- Fixes a 1.1 kg touch monitor, lying face up, on the top deck of a mobile robot.
- Datum: centre of the monitor, deck surface.
- Monitor: 290 x 190 mm; its raised back, 190 x 110 mm, has four M4 threads on 75 x 75 (VESA 75). Screws enter from below.
- Deck: 3 mm thick, with four 4.5 mm holes on 130 x 60 mm. Once the monitor is on, its back covers them from above.
- Someone may lean on the screen's side edge with 150 N.
- Keep the screen low: no more than 15 mm between deck and monitor.
- 50 a year, dry indoor use.

The VESA screws need room for their heads under the monitor, so the bracket is a shallow hat, 12 mm high. An M4 button head then keeps about 8 mm above the deck. It is laser cut from 1.5 mm 5052 and bent four times.

The monitor is screwed to the hat on the bench. After that the feet cannot be reached from above, so they carry M4 press nuts and the screws come up through the deck.

Leaning is the load. With 150 N at the side edge, 145 mm from the centre, the far wall lifts with 150 x 94 / 102.5 = 138 N. Between wall and VESA holes that bends the top with about 1,900 N·mm, or some 60 MPa against a yield of 190.

The top is 104 mm wide, so the screw heads clear the bends, and the feet reach out to 146 mm. The 92 mm depth leaves 6 mm beyond the VESA holes. Foot corners are rounded 3 mm.

The part in FreeCAD (millimetres):

```python
"""Monitor bracket."""

import FreeCAD as App
import Part
from FreeCAD import Vector

CLEAR = {2: 2.4, 3: 3.4, 4: 4.5, 5: 5.5, 6: 6.6}
CLINCH_HOLE = {3: 4.2, 4: 5.4}
CORNER_R = 3
VESA = 75  # VESA MIS-D 75, four M4
MONITOR_HAT, MONITOR_FEET = (104, 12, 146, 92), (130, 60)  # top, height, length, width
MONITOR_HAT_T = 1.5
SIDES = (-1, 1)


def corners(size, at=(0, 0)):
    return [(at[0] + i * size[0] / 2, at[1] + j * size[1] / 2) for j in SIDES for i in SIDES]


def hat_section(top, height, length, t, r, y=0):
    """Hat of sheet thickness t in the XZ plane, with square bends of inside radius r."""
    end, outer, inner = length / 2, top / 2, top / 2 - t
    # x, z, corner radius
    profile = [
        (-end, 0, 0), (-inner, 0, r + t), (-inner, height - t, r),
        (inner, height - t, r), (inner, 0, r + t), (end, 0, 0),
        (end, t, 0), (outer, t, r), (outer, height, r + t),
        (-outer, height, r + t), (-outer, t, r), (-end, t, 0),
    ]
    points = [Vector(x, y, z) for x, z, _ in profile]
    edges = []
    last = points[0]
    for i in range(1, len(points)):
        p, radius = points[i], profile[i][2]
        if radius:
            back = (points[i - 1] - p).normalize()
            ahead = (points[(i + 1) % len(points)] - p).normalize()
            inward = back + ahead
            start, stop = p + back * radius, p + ahead * radius
            middle = p + inward * radius - Vector(inward).normalize() * radius
            edges.append(Part.LineSegment(last, start).toShape())
            edges.append(Part.Arc(start, middle, stop).toShape())
            last = stop
        else:
            edges.append(Part.LineSegment(last, p).toShape())
            last = p
    edges.append(Part.LineSegment(last, points[0]).toShape())
    return Part.Face(Part.Wire(edges))


top, height, length, width = MONITOR_HAT
section = hat_section(top, height, length, MONITOR_HAT_T, MONITOR_HAT_T, -width / 2)
bracket = section.extrude(Vector(0, width, 0))

# The upright edges at the ends of the feet
tips = [
    e for e in bracket.Edges
    if abs(abs(e.CenterOfMass.x) - length / 2) < 0.001 and e.BoundBox.ZLength > MONITOR_HAT_T / 2
]
bracket = bracket.makeFillet(CORNER_R, tips)

holes = [
    Part.makeCylinder(d / 2, height + 2, Vector(x, y, -1))
    for d, size in ((CLEAR[4], (VESA, VESA)), (CLINCH_HOLE[4], MONITOR_FEET))
    for x, y in corners(size)
]
bracket = bracket.cut(holes)

result = bracket
Part.show(result)
```
